- One of a pair that clamps a drone's radar bracket to a round crossbar, so that the radars can be aimed by turning the bracket and then fixed.
- Datum: the bar's axis. The bar is aluminium tube, 16 mm outside with a 1 mm wall, and mustn't be dented.
- The bracket is a 2 mm plate that touches the bar on one side. It has two 3.4 mm holes for this part, 24 mm above and below the axis. Screws can be driven from the plate's free side.
- The side away from the plate is open and within reach of a hex key, but for two thin radar leads that run along the bar, 21 mm from its axis, behind one of the pair. They can be pushed aside.
- Each of the pair must hold 0.1 N m about the bar and about 5 N in 5 g jolts.
- Spray, mud and washing.
- 1,000 a year.

The clamp's profile is the same all along the bar, so it can be cut from 10 mm 6061 plate by laser, with the threads then drilled and tapped from its edge.

A U-shaped groove of 8.15 mm radius takes the bar. It is 16.3 mm wide, because a groove no wider than the bar leaves nothing for the tolerances of tube and laser, and many bars won't go in. Its centre lies 0.15 mm nearer the plate than the bar's axis, so the crown still meets the bar 8 mm from that axis. The feet end 7.6 mm from the axis while the bar reaches 8 mm, so a 0.4 mm gap stays under each foot and the screws squeeze the bar, not the plate.

The two M3 threads run through the 7.6 mm feet. Screws come through the plate, so no nuts are needed behind; medium-strength thread locker keeps them, and the one in the crown, from shaking loose. At a friction of 0.2, holding 0.1 N m takes 100/(2 × 0.2 × 8) = 31 N of squeeze, which two M3 screws give easily without harming the thin tube.

The crown is 4 mm thick over the groove and has a third M3 thread. Its screw presses on the bar from the open side and fixes the aim; it is tightened only lightly, so that it doesn't dent the tube.

CAD program (CadQuery, mm):

```python
"""Radar saddle."""

import cadquery as cq

BAR_D = 16
SADDLE_SCREWS = 24


def both_sides(half):
    """The corners of a symmetric outline, from those of its +x half."""
    return [*half, *((-x, *rest) for x, *rest in reversed(half))]


SADDLE_W, SADDLE_CROWN, SADDLE_PLAY = 10, 12, 0.3  # the groove is so much wider than the bar
SADDLE_PLAN = both_sides([(SADDLE_SCREWS + 5, -BAR_D / 2 + 0.4, 1), (SADDLE_SCREWS + 5, 0, 2), (16, 0, 4), (7, SADDLE_CROWN, 6)])


def make_radar_saddle():
    """Squeezes the crossbar against the radar bracket. Z is the bar's axis, X is vertical, and the bracket's plate lies at y = -8."""
    base = cq.Workplane("XY", origin=(0, 0, -SADDLE_W / 2))
    saddle = base.polyline([(x, y) for x, y, _ in SADDLE_PLAN]).close().extrude(SADDLE_W)
    for x, y, radius in SADDLE_PLAN:
        saddle = saddle.edges(cq.selectors.NearestToPointSelector((x, y, 0))).fillet(radius)

    # all the play lies beside and below the bar; the crown touches it
    groove = (
        cq.Workplane("XY", origin=(0, 0, -SADDLE_W / 2))
        .center(0, -(BAR_D + SADDLE_PLAY) / 2)
        .slot2D(2 * BAR_D + SADDLE_PLAY, BAR_D + SADDLE_PLAY, 90)
        .extrude(SADDLE_W)
    )
    screws = (
        cq.Workplane("XZ", origin=(0, 2, 0))
        .pushPoints([(side * SADDLE_SCREWS, 0) for side in (-1, 1)])
        .circle(3 / 2)  # M3
        .extrude(12)
    )
    # M3, for the screw that holds the radar's aim
    aim_screw = cq.Workplane("XZ", origin=(0, SADDLE_CROWN, 0)).circle(3 / 2).extrude(SADDLE_CROWN)
    return saddle.cut(groove).cut(screws).cut(aim_screw)


result = make_radar_saddle()
```
